We need the housing that joins a frameless motor to its strain wave reducer inside a robot joint; 1,200 a year, two per arm.

- Datum: the reducer's rear face, 126 mm across, with an 88 mm pilot 2 mm long.
- Fourteen M5 screws on a 116 mm circle pass from the reducer through this part into the joint's bulkhead. The bulkhead's face is 6 mm behind the datum and its bore is 99 mm. On the same circle, midway between screws, the reducer has two opposite holes for M3 screws, and the bulkhead a 3.1 mm dowel hole 103° round from one of them.
- Stator: 85 mm by 20 mm, starting 19.5 mm behind the datum, with 4 mm of winding at each end. Three 2 mm leads leave at the rear.
- Front rotor bearing 42 × 7 mm, starting at 7.5 mm, within 0.02 mm of the pilot's axis. Before it, a 40 × 4 mm shaft seal holds the reducer's grease.
- A rear cover closes the case at 46 mm and centres in the same bore as the stator. Four M3 studs on a 91 mm circle hold it.
- Joint torque 240 N m at peak; motor heat must reach the bulkhead.

This part lines up reducer, rotor and stator, so I turn it from 6061-T6, which also conducts the heat.

A 126 mm flange, 6 mm thick, is clamped between reducer and bulkhead. The joint's torque passes through it by friction: 240 / (14 × 0.058) = 296 N per screw. Two M3 threads in the flange hold the reducer on until the unit is in its body, and a dowel clocks it.

Behind the flange the case slips into the bulkhead at 98.88 mm. The stator is bonded in an 85.06 mm bore against a 1 mm step, with 6.9 mm of wall round it. The windings clear the floor by 1 mm.

The 12 mm floor holds the seal from the front and the bearing from the rear, with a 1 mm lip between them. The bearing's seat is bored to 42.004 to 42.020 mm, since its outer ring is bonded. A notch 11 mm wide in the rear rim lets the leads out.

CAD program (FreeCAD, mm):

```python
"""Shoulder motor case. The datum, the reducer's rear face, lies at z = 55; z runs on toward the rear cover."""

import math

import FreeCAD as App
import Part
from FreeCAD import Vector

LEAD = 0.5  # lead-in chamfers
ROTOR_SEAT_PLAY = 0.02  # the bores of a rotor's bearings, within H7
LINK_PLAY = 0.12  # off the large spigots beside a bolted face
BOND = 0.06  # on the diameter of a bonded seat
DOWEL_SEAT = 2.98
CASE_WALL = 6
COVER_PILOT = 1.5
SPLINE_PILOT = 2
SHAFT_SEAL_W, SEAL_LIP = 4, 1
MOTOR_LEAD = 270
NOTCH_W = 11
NOTCH_H = 7
M3_PITCH, M3_CORE = 0.5, 2.5
M5_CLEAR = 5.5

gear_d, gear_l, pitch_d = 126, 55, 81
mount_count, mount_circle = 14, 116
case_d, case_flange = 99, 6
stator_d, stack, end_turns = 85, 20, 4
bearing_d, bearing_w = 42, 7
case_seal_d = 40

seat_z = gear_l + case_flange
seal_z = gear_l + SPLINE_PILOT + 0.5
front_z = seal_z + SHAFT_SEAL_W + SEAL_LIP
stack_z = front_z + bearing_w + 1 + end_turns
case_z = stack_z + stack + end_turns + 1 + COVER_PILOT
post_circle = stator_d + CASE_WALL
spline_pilot_d = pitch_d + 7


def section(*corners):
    """Half section for a revolve about z, from corners (r, z). A third figure rounds the (square) corner, or chamfers it if negative."""
    points = [Vector(corner[0], 0, corner[1]) for corner in corners]
    ends = []
    for i, corner in enumerate(corners):
        p = points[i]
        size = abs(corner[2]) if len(corner) == 3 else 0
        back = (points[i - 1] - p).normalize() * size
        ahead = (points[(i + 1) % len(points)] - p).normalize() * size
        ends.append((p + back, p + (back + ahead) * (1 - math.sqrt(0.5)), p + ahead))
    edges = []
    for i, corner in enumerate(corners):
        first, middle, last = ends[i]
        edges.append(Part.LineSegment(ends[i - 1][2], first).toShape())
        if len(corner) == 3:
            if corner[2] > 0:
                edges.append(Part.Arc(first, middle, last).toShape())
            else:
                edges.append(Part.LineSegment(first, last).toShape())
    return Part.Face(Part.Wire(edges))


def revolve(face):
    return face.revolve(Vector(0, 0, 0), Vector(0, 0, 1), 360)


def on_circle(count, circle, z, start=None):
    """Places on a bolt circle, half a step off the x axis unless a start is given."""
    start = 180 / count if start is None else start
    angles = [math.radians(start + 360 * k / count) for k in range(count)]
    return [Vector(circle / 2 * math.cos(a), circle / 2 * math.sin(a), z) for a in angles]


# A lip parts the shaft seal's seat, on the reducer's side, from the front bearing's.
outer, stator, seal = (case_d - LINK_PLAY) / 2, (stator_d + BOND) / 2, case_seal_d / 2
seat, lip, floor = (bearing_d + ROTOR_SEAT_PLAY) / 2, min(bearing_d / 2 - 1.5, seal - 1), front_z + bearing_w
case = revolve(section(
    (spline_pilot_d / 2, gear_l, -LEAD), (gear_d / 2, gear_l, -0.3), (gear_d / 2, seat_z, -0.3),
    (outer, seat_z), (outer, case_z, -0.3), (stator, case_z, -0.3), (stator, stack_z), (stator - 1, stack_z),
    (stator - 1, floor, 0.5), (seat, floor, -LEAD), (seat, front_z), (lip, front_z), (lip, front_z - SEAL_LIP),
    (seal, front_z - SEAL_LIP), (seal, seal_z, -LEAD), (spline_pilot_d / 2, seal_z)))

tools = []

# module screw holes
flange_start, flange_depth = gear_l - 0.3, case_flange + 0.6
for place in on_circle(mount_count, mount_circle, flange_start):
    tools.append(Part.makeCylinder(M5_CLEAR / 2, flange_depth, place))

# tie threads: two screws keep reducer and motor case together until the module is in its body
for place in on_circle(2, mount_circle, flange_start, 0):
    tools.append(Part.makeCylinder(3 / 2, flange_depth, place))

# dowel hole
dowel_angle = 360 / mount_count * round(mount_count / 4)
for place in on_circle(1, mount_circle, flange_start, dowel_angle):
    tools.append(Part.makeCylinder(DOWEL_SEAT / 2, flange_depth, place))

# standoff threads
thread_depth = 7
drill_depth = thread_depth + 3 * M3_PITCH
core = M3_CORE / 2
point = core * math.tan(math.radians(31))
thread = revolve(section((0, 0.3), (3 / 2, 0.3), (3 / 2, -thread_depth), (core, -thread_depth),
                         (core, -drill_depth), (0, -drill_depth - point)))
for place in on_circle(4, post_circle, case_z):
    tools.append(thread.translated(place))

# notch for the motor lead
notch = Part.makeBox(3 * CASE_WALL, NOTCH_W, NOTCH_H,
                     Vector(post_circle / 2 - 1.5 * CASE_WALL, -NOTCH_W / 2, case_z - NOTCH_H))
tools.append(notch.rotated(Vector(0, 0, 0), Vector(0, 0, 1), MOTOR_LEAD))

for tool in tools:
    case = case.cut(tool)

result = case
Part.show(result)
```
